- Task: keep room light and dust out of the gap between a moving window and a fixed camera housing.
- Datum: the window's face toward the camera. All distances run from there toward the camera, on one axis.
- The window's carrier has a 24.1 mm bore from 0 to 3.5. The part is fixed in it and moves with the carrier.
- The housing has a snout of 25 mm bore. Its mouth is at 9.5 with the carrier back, and at 13.5 after its 4 mm stroke.
- A mirror's edge comes as near as 18.1 with the carrier back.
- The camera's view is about 20 mm across at the window and narrows from there.
- Stray reflections would spoil faint green readings.
- It carries no load and must not rub in the snout.
- 1,500 a year.

Two parts that slide 4 mm past each other need an overlap at both ends of travel, and a plain tube gives it. It is 24 mm in diameter, so it fits the carrier's bore with 0.1 mm on the diameter for adhesive and runs in the snout with 0.5 mm clear all round.

With a 1 mm wall the bore is 22 mm, outside the camera's 20 mm view. The length is 17.3 mm. Set 0.2 off the glass, the tube ends at 17.5, which is 0.6 short of the mirror. It then reaches 8 mm into the snout with the carrier back and still 4 mm after the stroke.

Sawing drawn 6061 tube makes it in one cut. The bore is bead-blasted matt before black anodising, inside too, to keep reflections down: a smooth drawn bore, even black, still mirrors light that strikes it at a shallow angle.

The part in CadQuery (millimetres):

```python
"""Light tube. z runs from its camera end toward the window; z = 0 lies 17.5 from the window's face.

FILM_Y, MOVE_Y and TUBE_FRONT are places on the product's own axis, which runs the same way.
"""

import cadquery as cq

FILM_Y = 141
CLAMP_STROKE = 4
PLATE_T = 2
MOVE_Y = FILM_Y - CLAMP_STROKE - 1 - PLATE_T  # the carrier's face away from the camera, with the carrier back
MOVE_T = 13
TUBE_D = 24
TUBE_WALL = 1
TUBE_FRONT = 107
GLASS_SEAT = MOVE_T - 3.5
TUBE_L = MOVE_Y - GLASS_SEAT - 0.2 - TUBE_FRONT

result = (
    cq.Workplane("XY")
    .circle(TUBE_D / 2)
    .circle(TUBE_D / 2 - TUBE_WALL)
    .extrude(TUBE_L)
)
```
